- Carries a robot's tool reducer and last gears; tilts ±125° about the wrist axis.
- Datum: wrist axis = Y, tool axis = X, crossing at 0 (mm).
- Drive plate on Y = 128: five M10 at X, Z (122, ±54), (131, ±21), (133, 0); two 12 mm dowels at (117, ±35).
- Bearing 50 × 72 × 12 and seal 55 × 72 × 8 on the wrist axis, Y −80 to −101.
- Spur wheels, 108 across, at X 0 and 104, Y −104 to −119; flat cover at Y −122.
- Bearing cartridge at X 104: body 56, flange 82 seated at Y −64, four M5 on 69.
- Two mitre bevels, 53.5 across, on axes that cross at X 104, Y 0: one on the cartridge's shaft, its back at Y −36, one on the tool reducer's input, its back at X 140.
- Tool reducer: seat X 152, pilot 124, flange 170, twelve M8 on 155.
- Gauge for the tool axis's zero: reamed 6 mm hole from −Z, at X 144, Y 0.
- Keep clear: radius 98 for Y 52 to 118; 64 for Y −38 to 24, narrowing to 44 at −67; 41 on to −74.
- Keep clear at every tilt: the wrist's neck, which at zero tilt runs back along −X, within Z ±50 and Y ±55, its long edges rounded by at least 28, to X −146, then grows to a flange 176 across at −182.
- Peak torque: 2,500 N m about Y, 1,250 about X.
- Grease inside; 1,500 yearly.

Bearings, gears and reducer must hold their lines to each other in one stiff piece with closed grease rooms. That suits a ductile iron sand casting, cored inside and machined from five sides.

A block in front of the wrist carries the tool reducer. Its rear face lies at X = 104, over 6 mm clear of the 98 mm radius. On the gear side a long cheek reaches back to the wrist axis; on the other side the drive plate closes the fork, so the housing can be fitted over the wrist. At 125° the boss round the cartridge, 32.5 mm in radius, passes the neck with 104 × sin 55° − 32.5 − 50 = 2.7 mm to spare; it would touch at 127.5°. Beyond Y −50 the boss widens toward the cartridge's flange, but there the neck's rounded edges fall away from it.

The two dowels stand 70 mm apart and take the drive torque as a couple: 2,500 / 0.07 = 36 kN each. Sunk 15 mm, each presses the iron with 36,000 / (12 × 15) = 200 MPa at the peak.

Seal and bearing share one 72 mm bore, cut in one pass. The gear room leaves over 3 mm round the wheels, and its rim takes the cover's M5 screws.

CAD program (build123d, mm):

```python
"""Tilt housing."""

import math
from dataclasses import dataclass, replace
from types import SimpleNamespace as Sizes
from build123d import *

SHOULDER_X, SHOULDER_Z, ARM_LENGTH = 312, 670, 1075
STOCK = 3
DRAFT = 1.5
LEAD_IN = 1
METRIC = {3: (0.5, 5.5, 2.5, 3.4, 6.5), 4: (0.7, 7, 3, 4.5, 8), 5: (0.8, 8.5, 4, 5.5, 10), 6: (1, 10, 5, 6.6, 11), 8: (1.25, 13, 6, 9, 15),
          10: (1.5, 16, 8, 11, 18), 12: (1.75, 18, 10, 13.5, 20), 16: (2, 24, 14, 17.5, 26)}
BEARINGS = {"6003": (17, 35, 10), "6204": (20, 47, 14), "6205": (25, 52, 15), "6007": (35, 62, 14), "6207": (35, 72, 17), "6910": (50, 72, 12), "6011": (55, 90, 18)}
PLUG_THREAD = (10, 1)


def level(z, x=0, y=0, way=1):
    """A work plane that looks up, or down."""
    return Plane((x, y, z), (1, 0, 0), (0, 0, way)).location


def side(y, x=0, z=0, way=1):
    """A work plane that looks left, or right; its own x points up."""
    return Plane((x, y, z), (0, 0, 1), (0, way, 0)).location


def end(x, y=0, z=0, way=1):
    """A work plane that looks forward, or back; its own x points up."""
    return Plane((x, y, z), (0, 0, 1), (way, 0, 0)).location


def up(z):
    return Pos(0, 0, z)


def polar(radius, angle):
    return radius * math.cos(math.radians(angle)), radius * math.sin(math.radians(angle))


def on_circle(d, angles):
    return tuple(polar(d / 2, angle) for angle in angles)


def evenly(count, first=0):
    return [first + 360 * k / count for k in range(count)]


def in_threes(count, step, first=60):
    """Three groups of holes, between the three crankshafts of a cycloidal reducer."""
    return [middle + step * (k - (count - 1) / 2) for middle in evenly(3, first) for k in range(count)]


CENTRE = ((0, 0),)


@dataclass(frozen=True)
class Screws:
    """Socket screws whose heads bear on the plane `seat`, and which pass through `grip` into the tapped piece."""
    d: int
    length: float
    grip: float
    spots: tuple
    seat: Location

    def on(self, place):
        return replace(self, seat=place * self.seat)


LARGE = Sizes(name="Arm reducer", sold="cycloidal reducer 500N, 201:1, 4900 N m", ratio=201, rated=4900, kg=57, flange=325, nose=280, pilot=280, length=130,
              front=25, back=47, carrier=250, bore=50, race=20, screw=(12, 45, 303, evenly(16, 11.25)), taps=(16, 28, (214, in_threes(7, 15))))
MEDIUM = Sizes(name="Wrist reducer", sold="cycloidal reducer 100N, 126:1, 1000 N m", ratio=126, rated=1000, kg=13, flange=196, nose=166, pilot=166, length=74,
               front=14, back=44, carrier=150, bore=70, race=12, screw=(8, 45, 181, evenly(12, 15)), taps=(10, 18, (126, in_threes(3, 18, 0)), (88, evenly(3))))
SMALL = Sizes(name="Flange reducer", sold="cycloidal reducer 50N, 91:1, 500 N m", ratio=91, rated=500, kg=6.5, flange=170, nose=140, pilot=124, length=57,
              front=30, back=48, carrier=114, bore=30, race=8, screw=(8, 30, 155, [angle for angle in evenly(18) if angle % 180 not in (0, 80, 100)]), taps=(8, 15, (98, in_threes(5, 20, 30))))


def case_screws(unit):
    d, length, circle, angles = unit.screw
    return Screws(d, length, unit.back - unit.front, on_circle(circle, angles), up(-unit.front))


def carrier_spots(unit):
    return tuple(spot for circle in unit.taps[2:] for spot in on_circle(*circle))


def carrier_screws(unit, length, grip):
    return Screws(unit.taps[0], length, grip, carrier_spots(unit), up(grip))


WHEEL = (2, 52, 15)  # the pair in the tilt housing
BASE_NECK = 236
J2_FACE = 130
J2_REDUCER = side(J2_FACE, SHOULDER_X, SHOULDER_Z)
CHEEK_R = 188
HUB_R = 188
J3_FACE = 212
BOSS_R = 163
ARM_FOOT = Sizes(at=side(J2_FACE), rim=286 - J2_FACE, floor=44, dome=74, screws=carrier_screws(LARGE, 70, 44))
ARM_HEAD = Sizes(at=side(J3_FACE, z=ARM_LENGTH), rim=316 - J3_FACE, floor=44, dome=74, screws=ARM_FOOT.screws)
J3_REDUCER = side(J3_FACE)
DRUM_R = 182
J4_FACE = 1060
FOREARM = Sizes(r=78, wall=10, flange=22, bell=100, bell_from=936, lip=(104, 22), collars=(378, 862), collar=4, pads=(430, 600, 770), pad=(54, 88))
FOREARM_FRONT = J4_FACE - MEDIUM.back
WRIST_PILOT = 4
ADAPTER = Sizes(d=176, thick=20, spigot=68, bore=42, screws=carrier_screws(MEDIUM, 25, 9))
J6_INLET = level(66, 130)
J5_FACE, J6_FACE = 132, 200
J5_REDUCER, J6_REDUCER = side(J5_FACE) * Rot(0, 0, 90), end(J6_FACE)
CARTRIDGE = Sizes(body=56, flange=82, seat=64, thick=10, inner=35, outer=101, lip=2)  # seat, inner, outer: from the wrist centre
CARTRIDGE_SCREWS = Screws(5, 12, 4.5, on_circle(69, evenly(4, 45)), up(CARTRIDGE.seat + 4.5))
IDLER_X = WHEEL[0] * WHEEL[1]
CHEEK_Y, GEAR_FLOOR, TILT_R, SPUR_ROOM = (77, 122), 102, 70, 57  # on the side of the gears
TILT_FRONT = J6_FACE - SMALL.back
TILT_BLOCK = [(114, -52, 10), (142, -79, 10), (142, 79, 10), (114, 52, 10)]
SIDE_PLATE = Sizes(r=93, thick=23, screws=carrier_screws(MEDIUM, 25, 9))
PLATE_SCREWS = Screws(10, 30, 12, ((122, -54), (131, -21), (133, 0), (131, 21), (122, 54)), up(12 - WRIST_PILOT))
PLATE_DOWELS = Sizes(d=12, long=32, sunk=15, spots=((117, -35), (117, 35)))  # they carry J5's torque: 36 kN each at its peak
COVER_AT, GEAR_COVER_T = side(-CHEEK_Y[1], way=-1) * Rot(0, 0, -90), 6
GEAR_COVER_SCREWS = Screws(5, 16, GEAR_COVER_T, tuple((x + dx, dy) for x, angles in ((0, (90, 150, 210, 270)), (IDLER_X, (270, 330, 30, 90))) for dx, dy in on_circle(127, angles)), up(GEAR_COVER_T))
TOOL_FACE = Sizes(d=160, recess=(80, 6), circle=125, pin=(10, 90), screws=carrier_screws(SMALL, 20, 6))
GAUGE_HOLE = (6, 11)
GAUGE_HOLES = {
    "Base": [end(BASE_NECK + 1, z=180)],
    "Turret": [end(HUB_R + 1, z=318), J2_REDUCER * side(CHEEK_R + 1, z=-LARGE.back - 25)],
    "Lower arm": [ARM_FOOT.at * side(BOSS_R - 1, z=18), ARM_HEAD.at * side(-BOSS_R - 1, z=18, way=-1)],
    "Elbow housing": [J3_REDUCER * side(-DRUM_R - 1, z=-LARGE.back - 25, way=-1)],
    "Forearm": [end(FOREARM.lip[0] + 1, z=FOREARM_FRONT - FOREARM.lip[1] / 2)],
    "Wrist adapter": [end(ADAPTER.d / 2 + 1, z=ADAPTER.thick / 2)],
    "Wrist body": [level(MEDIUM.flange / 2 + 1, y=J5_FACE - MEDIUM.back - 12)],
    "Side plate": [side(-SIDE_PLATE.r - 1, z=5, way=-1)],
    "Tilt housing": [level(-90, 144, way=-1)],
    "Tool flange": [end(-TOOL_FACE.d / 2 - 1, z=5, way=-1)],
}
CUTS = []


def note(kind, what, at=Pos(), spots=CENTRE, **sizes):
    CUTS.append(Sizes(kind=kind, what=what, at=at, spots=spots, **sizes))


def outline(corners):
    """A polygon through (x, y) or (x, y, corner radius)."""
    points, runs = [Vector(c[:2]) for c in corners], []
    for before, at, after, corner in zip(points[-1:] + points, points, points[1:] + points[:1], corners):
        back, on = (before - at).normalized(), (after - at).normalized()
        leg = corner[2] / math.tan(math.radians(back.get_angle(on)) / 2) if len(corner) > 2 else 0
        runs.append((at + back * leg, -back, at + on * leg))
    arcs = [Edge.make_tangent_arc(*run) for run in runs if run[0] != run[2]]
    return Face(Wire(arcs + [Edge.make_line(a[2], b[0]) for a, b in zip(runs, runs[1:] + runs[:1])]))


def belt(discs):
    """The outline that a belt takes anticlockwise round discs (x, y, r); a negative r makes a hollow corner."""
    spans, edges = [], []
    for (x0, y0, r0), (x1, y1, r1) in zip(discs, discs[1:] + discs[:1]):
        out = Vector(polar(1, math.degrees(math.atan2(y1 - y0, x1 - x0) - math.acos((r0 - r1) / math.hypot(x1 - x0, y1 - y0)))))
        spans.append((Vector(x0, y0) + out * r0, Vector(x1, y1) + out * r1))
    for (start, stop), (onward, _) in zip(spans, spans[1:] + spans[:1]):
        edges += [Edge.make_line(start, stop), Edge.make_tangent_arc(stop, stop - start, onward)]
    return Face(Wire(edges))


def spun(corners, at=Pos()):
    """The body that an outline in (radius, z) sweeps round the z axis of `at`."""
    return Solid.revolve(Plane.XZ * outline(corners), 360, Axis.Z).moved(at)


def post(at, d, z0, z1):
    """A plain cylinder on the z axis of `at`."""
    return Solid.make_cylinder(d / 2, z1 - z0).moved(at * up(z0))


def slab(face, parting, below, above, edge=0, draft=DRAFT):
    """A cast wall: the face lies on the parting plane, and the body tapers away from it, with rounded edges."""
    face = parting * face
    with BuildPart() as wall:
        for reach, way in ((above, parting.z_dir), (below, -parting.z_dir)):
            if reach:
                extrude(face if face.normal_at().dot(way) > 0 else -face, reach, taper=draft)
        if edge:
            levels = wall.edges().filter_by(parting).group_by(Axis(parting.origin, parting.z_dir))
            fillet((levels[0] if below else []) + (levels[-1] if above else []), edge)
    return wall.part


def wall(discs, y0, y1, parting, edge=0, draft=DRAFT):
    """A cast wall with an outline in (x, z), from y0 to y1."""
    parting = min(max(parting, y0), y1)
    return slab(belt(discs), Plane.XZ.offset(-parting), y1 - parting, parting - y0, edge, draft)


def remove(tool, at, spots=CENTRE):
    add([tool.moved(at * Pos(spot)) for spot in spots], mode=Mode.SUBTRACT)


def skim(what, at):
    """Faces off all that stands above the plane."""
    split(bisect_by=Plane(at), keep=Keep.BOTTOM)
    note("skim", what, at)


def recess(what, at, d, depth=0, rise=0, inner=0, fit=False, spots=CENTRE):
    """A round pocket from `rise` above the plane to `depth` under it. A fit has a lead-in; with `inner` a spigot stays."""
    mouth = [(d / 2, -LEAD_IN), (d / 2 + LEAD_IN, 0)] if fit and not inner else [(d / 2, rise)]
    spigot = [(inner / 2 - LEAD_IN, 0), (inner / 2, -LEAD_IN)] if fit and inner else [(inner / 2, rise)]
    remove(spun([(inner / 2, -depth), (d / 2, -depth), *mouth, *spigot]), at, spots)
    note("recess", what, at, spots, d=d, depth=depth, rise=rise, inner=inner, fit=fit)


def drill(what, at, d, depth, spots=CENTRE, rise=0, through=True, ream=False):
    point = [] if through else [(0, -depth - d / 2 * math.tan(math.radians(20)))]
    remove(spun([(0, rise), (d / 2, rise), (d / 2, -depth), *(point or [(0, -depth)])]), at, spots)
    note("hole", what, at, spots, d=d, depth=depth, rise=rise, through=through, ream=ream)


def tap(what, at, d, depth, spots=CENTRE, pitch=0, through=False):
    pitch = pitch or METRIC[d][0]
    core, drilled = (d - pitch) / 2, depth + 2 * pitch
    pilot = [(0, -depth)] if through else [(core, -depth), (core, -drilled), (0, -drilled - core * math.tan(math.radians(20)))]
    remove(spun([(0, 0), (d / 2, 0), (d / 2, -depth), *pilot]), at, spots)
    note("tap", what, at, spots, d=d, pitch=pitch, depth=depth, through=through)


def take_screws(what, screws, through=0):
    """Tapped holes, blind or through a wall of that thickness."""
    depth = through or math.ceil(screws.length - screws.grip + 1.5 * METRIC[screws.d][0])
    tap(what, screws.seat * up(-screws.grip), screws.d, depth, screws.spots, through=bool(through))


def grease_port(at, depth, rise=6):
    recess("Spot face for a grease port", at, 22, rise=rise)
    tap("Grease port", at, PLUG_THREAD[0], depth, pitch=PLUG_THREAD[1], through=True)


def gauge_holes(piece):
    for at in GAUGE_HOLES[piece]:
        drill("Gauge hole", at, *GAUGE_HOLE, through=False, ream=True)


def pour(outside, *rooms):
    """A casting: its outer body less the rooms that cores form."""
    blank = outside.cut(*rooms) if rooms else outside
    add(blank)
    note("casting", "Casting", outside=outside, rooms=rooms, blank=blank)


inner, outer = CHEEK_Y
top, idler = J5_FACE - WRIST_PILOT, side(0, IDLER_X, way=-1)
with BuildPart() as body:
    add(wall([(0, 0, TILT_R + 1), (IDLER_X, 0, TILT_R + 1)], -outer - STOCK, -inner, -outer + 14, 5))
    add(wall([(x + STOCK * (x > 130), z, r) for x, z, r in TILT_BLOCK], -inner - 12, top + STOCK, 0, 0, draft=0.6))
    add(spun([(0, -33), (18, -33, 14), (32.5, -10, 14), (32.5, 50), (CARTRIDGE.flange / 2 + 7, 58, 4), (CARTRIDGE.flange / 2 + 7, inner + 5), (0, inner + 5)], idler))
with BuildPart() as room:
    add(wall([(0, 0, SPUR_ROOM + 1), (IDLER_X, 0, SPUR_ROOM + 1)], -outer - STOCK, -GEAR_FLOOR, -outer - STOCK))
    add(spun([(0, -27), (12, -27, 8), (CARTRIDGE.body / 2 - STOCK, -8, 8), (CARTRIDGE.body / 2 - STOCK, GEAR_FLOOR + 1), (0, GEAR_FLOOR + 1)], idler))
    add(post(end(0), CARTRIDGE.body - 2 * STOCK, IDLER_X, TILT_FRONT + 10))
front = end(TILT_FRONT)
with BuildPart() as part:
    pour(body.part, room.part)
    skim("Cover's seat", COVER_AT)
    take_screws("Cover's screws", GEAR_COVER_SCREWS.on(COVER_AT))
    recess("Trunnion's seal and bearing", side(-GEAR_FLOOR, way=-1), BEARINGS["6910"][1], GEAR_FLOOR - inner - STOCK, fit=True)
    recess("Trunnion's way", side(-inner - STOCK, way=-1), BEARINGS["6910"][1] - 6, STOCK)
    recess("Cartridge's pocket", idler * up(CARTRIDGE.seat), CARTRIDGE.flange + 2, rise=GEAR_FLOOR - CARTRIDGE.seat)
    recess("Cartridge's bore", idler * up(CARTRIDGE.seat), CARTRIDGE.body, CARTRIDGE.seat - 12, fit=True)
    take_screws("Cartridge's screws", CARTRIDGE_SCREWS.on(idler))
    skim("Side plate's seat", side(top))
    take_screws("Side plate's screws", PLATE_SCREWS.on(J5_REDUCER))
    drill("Dowel holes", J5_REDUCER * up(-WRIST_PILOT), PLATE_DOWELS.d, PLATE_DOWELS.sunk + 2, PLATE_DOWELS.spots, through=False, ream=True)
    recess("Reducer's seat", front, SMALL.flange + 4, rise=30)
    recess("Reducer's pilot", front, SMALL.pilot, SMALL.length - SMALL.back + 1, fit=True)
    recess("Bevel's way", end(J6_FACE - SMALL.length - 1), CARTRIDGE.body + 2, 24)
    take_screws("Reducer's screws", case_screws(SMALL).on(J6_REDUCER))
    grease_port(J6_INLET, J6_INLET.position.Z - CARTRIDGE.body / 2 + STOCK + 1, 24)
    gauge_holes("Tilt housing")

result = part.part
```
